- Closes the round well at the upper end of a robot's cast lower arm, where the screw heads of a joint lie.
- Datum: the centre of the well's milled rim. The opening is 164 mm across, and the flat of the rim reaches out to 210 mm.
- The rim has six M5 threads, 10 mm deep, evenly spaced on a 184 mm circle.
- It carries no load beyond a knock or a hand leaning on it.
- It must keep out dust and splashes (IP54) with liquid gasket on the rim, and come off for service.
- Quantity: 300 a year.

Nothing here needs depth or a formed edge, so a flat disc does the job. It is laser-cut from 2 mm DC01 sheet, tumbled to break the edges and powder coated.

The disc is 198 mm across. It overlaps the rim by 17 mm all round, which gives the gasket a wide land, and stays about 6 mm inside the rim's outer edge. Six 5.5 mm holes on the 184 mm circle leave just over 4 mm of metal outside each hole. The screws stand 92 mm apart, and 2 mm of steel spans that without a stiffening flange. The cover weighs about 0.5 kg, so one hand holds it while the screws go in.

The model, in build123d:

```python
"""Head cover, drawn where it sits on the arm: the centre of the rim is at (0, -182, 870), and the cover's outside looks along -Y."""

import math
from collections import namedtuple
from build123d import *

Holes = namedtuple("Holes", "plane points d depth kind sink drilled point", defaults=("drill", None, None, None))  # kind: drill, tap, tap through, ream, ream out (down to the drill's point); sink: counterbore (d, depth); drilled: the depth of a tap drill that goes on as a passage; point: the angle of a drill that isn't carbide
Seat = namedtuple("Seat", "plane steps")  # bores (d, depth) from the mouth inward; a depth of 0 is a spot face
Sheet = namedtuple("Sheet", "plane thick outline holes flaps", defaults=((), ()))  # holes: (x, y, d), or (x, y, length, width, radius)
Bolts = namedtuple("Bolts", "pcd count d start")
X, Y, Z = Vector(1, 0, 0), Vector(0, 1, 0), Vector(0, 0, 1)
CLEARANCE = {3: 3.4, 4: 4.5, 5: 5.5, 6: 6.6, 8: 9, 10: 11, 12: 13.5, 16: 17.5, 20: 22}


def facing(way, x=0, y=0, z=0):
    return Plane((x, y, z), x_dir=Y if way.X else X, z_dir=way)


def polar(radius, angle):
    return radius * math.cos(math.radians(angle)), radius * math.sin(math.radians(angle))


def circle_of(bolts):
    return [polar(bolts.pcd / 2, bolts.start + k * 360 / bolts.count) for k in range(bolts.count)]


def corners_of(x, y):
    return [(x, y), (-x, y), (-x, -y), (x, -y)]


ARM_LENGTH = 870
HEAD_OUTSIDE = -182
HEAD_RIM = Seat(facing(-Y, 0, HEAD_OUTSIDE, ARM_LENGTH), [(230, 0)])
HEAD_COVER_HOLES = Holes(HEAD_RIM.plane, circle_of(Bolts(184, 6, 5, 0)), 5, 10, "tap")
HEAD_COVER = Sheet(HEAD_RIM.plane, 2, 198, [(*p, CLEARANCE[5]) for p in HEAD_COVER_HOLES.points])


def outline(points):
    """A face through corners (x, y), (x, y, radius) or (x, y, -chamfer)."""
    spots, edges, runs = [Vector(*p[:2]) for p in points], [], []
    for k, (here, point) in enumerate(zip(spots, points)):
        size = point[2] if len(point) > 2 else 0
        back, on = (spots[k - 1] - here).normalized(), (spots[(k + 1) % len(spots)] - here).normalized()
        half = math.radians(back.get_angle(on)) / 2
        reach = size / math.tan(half) if size > 0 else -size
        runs.append((here + back * reach, here + (back + on).normalized() * (size / math.sin(half) - size) if size > 0 else None, here + on * reach))
    for (start, crown, end), following in zip(runs, runs[1:] + runs[:1]):
        if (end - start).length > 1e-6:
            edges.append(Edge.make_line(start, end) if crown is None else Edge.make_three_point_arc(start, crown, end))
        if (following[0] - end).length > 1e-6:
            edges.append(Edge.make_line(end, following[0]))
    face = Face(Wire(edges))
    return face if face.normal_at().Z > 0 else -face


def sheet_face(shape, holes):
    """A flat outline, or a disc of that diameter, with its holes."""
    disc = lambda x, y, d: Pos(x, y) * Face(Wire.make_circle(d / 2))
    cuts = [disc(*h) if len(h) == 3 else Pos(*h[:2]) * outline([(x, y, h[4]) for x, y in corners_of(h[2] / 2, h[3] / 2)]) for h in holes]
    return Face((outline(shape) if isinstance(shape, list) else disc(0, 0, shape)).outer_wire(), [cut.outer_wire() for cut in cuts])


def fold(sheet):
    """Builds a sheet and its flaps; each bend has an inner radius of one thickness."""
    t = sheet.thick
    extrude(sheet.plane * sheet_face(sheet.outline, sheet.holes), t, dir=sheet.plane.z_dir)
    for flap in sheet.flaps:
        start, run = Vector(*flap.start), Vector(*flap.end) - Vector(*flap.start)
        along, out, up = run.normalized(), run.normalized().cross(Z), Z * flap.side
        centre = start + Z * (t / 2) + up * (1.5 * t)
        edge = Face(Wire.make_polygon([start, start + run, start + run + Z * t, start + Z * t]))
        add(sheet.plane * Solid.revolve(edge, 90, Axis(centre, out.cross(up))))
        leg = Plane(centre + out * t, x_dir=along, z_dir=along.cross(up)) * sheet_face([(0, 0), *flap.outline, (run.length, 0)], flap.holes)
        add(sheet.plane * Solid.extrude(leg, out * t))


with BuildPart() as cover:
    fold(HEAD_COVER)

result = cover.part
```
